- Holds a 10 kV ring's unfused leads beside a transformer core, in oil, against fault forces. 300 a year.
- Datum: midway between two 10 mm dowels, which stand 15 mm out of stiles 200 mm left and right.
- Ten saddles clamp the leads, each with two M6 insulating bolts 34 mm apart, across the lead, reaching 13 mm in.
- Saddle centres, seen from the stiles (right, up, lead's rise to the right): (−305, 20, 0°), (−190, 20, 0°), (−95, 20, 5°), (−150, −20, 5°), (−50, −14, 10°), (15, 24, 50°), (62, −6, 42°), (165, −6, 18°), (262, 22, 22°), (345, 12, 60°).
- Lashed on: 19 mm bundles at 433, 462 and 483 mm right; 12 mm leads at 300, 130 and 55 mm left.
- Peak current 31 kA, leads 40 mm apart. The saddle at 62 mm right is its lead's only one here, with 189 and 205 mm of free lead beside it, and bears half of each, 197 mm: 2 × 10⁻⁷ × 31,000² / 0.04 × 0.197 = 0.95 kN, the most on any saddle.
- Room: 47 mm down, 95 mm up, 501 mm right.

Twenty threads have to hold in an insulating board while the leads push each other apart.

- **Material:** G10. Its glass cloth holds a cut M6 thread close to an edge, where laminated wood could split. It also insulates in hot oil.
- **Thickness:** 15 mm takes the bolts' 13 mm and the dowels' 15 mm. A saddle's 0.95 kN, shared by two bolts, presses on the holes with 475 / (6 × 13) = 6.1 MPa.
- **Width:** 90 mm. The highest thread is centred 38 mm above the middle, which leaves about 4 mm of board outside it.
- **Length:** 820 mm, from 325 mm left to 495 mm right. This carries the outer saddle and the last bundle, and stays 6 mm short of the limit on the right.
- **Making:** the blank is sawn from sheet and drilled. Each pair of threads is turned to its lead's slope, so the saddles need no slots and the leads no extra bends.

The part in CadQuery (millimetres):

```python
"""Lead board.

The origin is the board's middle, 85 mm right of the datum between the dowels, on the face that lies on the stiles.
Seen from the stiles, x runs to the left and y up; the saddles are on the far face, z = 15.
"""

import math

import cadquery as cq

BATTEN_T = 15
PEG_D = 10
STILE_X = 200
LEAD_RAIL_L = 820
LEAD_RAIL_X = 85
LEAD_BOARD_W = 90
SADDLE_PITCH = 34
BOARD_SADDLES = [(-305, 20, 0), (-190, 20, 0), (-95, 20, 5), (-150, -20, 5), (-50, -14, 10), (15, 24, 50), (62, -6, 42), (165, -6, 18), (262, 22, 22), (345, 12, 60)]  # right of the datum, up, lead's rise to the right in degrees
SIDES = (-1, 1)


def saddle_bolts(x, rise, slope):
    angle = math.radians(90 - slope)
    return [
        (
            LEAD_RAIL_X - x + s * SADDLE_PITCH / 2 * math.cos(angle),
            rise + s * SADDLE_PITCH / 2 * math.sin(angle),
        )
        for s in SIDES
    ]


bolts = [p for saddle in BOARD_SADDLES for p in saddle_bolts(*saddle)]

result = (
    cq.Workplane("XY")
    .box(LEAD_RAIL_L, LEAD_BOARD_W, BATTEN_T, centered=(True, True, False))
    .faces(">Z")
    .workplane(origin=(0, 0, 0))
    .pushPoints([(LEAD_RAIL_X + s * STILE_X, 0) for s in SIDES])
    .hole(PEG_D)
    .faces(">Z")
    .workplane(origin=(0, 0, 0))
    .pushPoints(bolts)
    .hole(6)  # M6
)
```
